- Joins the rod of an air cylinder to a pin in the customer's machine.
- Datum: the face against which a jam nut locks, square to the rod.
- Rod: 7/16-20 UNF male thread, reaching 12.7 mm past the datum. Some customers leave out the jam nut, and then it reaches 19 mm.
- Pin: 12.73 mm at most, square to the rod, 38.1 mm from the datum. It must go in by hand.
- Fork round the pin: 19.5 mm wide, with its floor 16 mm from the pin's centre.
- Load: 2 kN steady and 13 kN at end stops, push and pull.
- The eye is held by a spanner while the nut is locked at 25 N m.
- Indoors, with oil mist; 1,200 a year.

A plain block does this job, and flat bar already has nearly the right section. I mill it from 11SMnPb30, which cuts and taps cleanly, then ream the pin hole and blacken the piece.

It is 19.05 mm thick, for 0.45 mm of play in the fork, and 25.4 mm wide, with parallel sides for the spanner. The tip is rounded, so the eye swings within 13.7 mm of the pin's centre and clears the fork's floor.

The hole is 12.77 mm. Beside it about 239 mm² of steel remains, which sees 54 MPa at 13 kN. The thread is 19 mm deep, enough for the rod without its jam nut. Below its drill point, 6.9 mm of metal is left before the pin hole.

The part in build123d (millimetres):

```python
"""Rod eye. The jam nut bears on z = 0, and the pin lies along x."""

from math import radians, tan
from build123d import *

INCH = 25.4
DRILL_POINT = 140
ROD_THREAD = 7 / 16 * INCH
EYE_T, EYE_W, EYE_L = 0.75 * INCH, INCH, 2 * INCH
EYE_PIN, EYE_TIP_R, EYE_EDGE = 1.5 * INCH, 14.5, 0.6
EYE_THREAD_DEPTH, EYE_DRILL_DEPTH, ROD_TAP_DRILL = 19, 23, 9.9
PIN_HOLE = 12.77  # running fit on NFPA 1/2 in pivot pins of 0.501 in at most


def turned(points, mode=Mode.ADD):
    """Revolves the outline of (diameter, z) points about z in the part that is being built."""
    with BuildSketch(Plane.XZ, mode=Mode.PRIVATE) as outline:
        Polygon(*[(d / 2, z) for d, z in points], align=None)
    revolve(outline.sketch, Axis.Z, mode=mode)


def tapped_hole(thread, depth, drill, drill_depth):
    """What a drill and tap take out, from z = 0 down."""
    point = drill / 2 / tan(radians(DRILL_POINT / 2))
    with BuildPart(mode=Mode.PRIVATE) as hole:
        turned([(0, 0), (thread, 0), (thread, -depth), (drill, -depth), (drill, -drill_depth), (0, -drill_depth - point)])
    return hole.part


def eye_outline():
    """The eye as seen along its pin: x across, y from the threaded face to the tip."""
    with BuildSketch(mode=Mode.PRIVATE) as outline:
        shoulder = EYE_L - EYE_TIP_R + (EYE_TIP_R**2 - EYE_W**2 / 4) ** 0.5
        with BuildLine():
            Polyline((-EYE_W / 2, shoulder), (-EYE_W / 2, 0), (EYE_W / 2, 0), (EYE_W / 2, shoulder))
            ThreePointArc((EYE_W / 2, shoulder), (0, EYE_L), (-EYE_W / 2, shoulder))
        make_face()
    return outline.sketch


with BuildPart() as eye:
    with BuildSketch(Plane.YZ):
        add(eye_outline())
        with Locations((0, EYE_PIN)):
            Circle(PIN_HOLE / 2, mode=Mode.SUBTRACT)
    extrude(amount=EYE_T / 2, both=True)
    chamfer(eye.faces().filter_by(Axis.X).edges(), EYE_EDGE)
    with Locations(Rot(180, 0, 0)):
        add(tapped_hole(ROD_THREAD, EYE_THREAD_DEPTH, ROD_TAP_DRILL, EYE_DRILL_DEPTH), mode=Mode.SUBTRACT)

result = eye.part
```
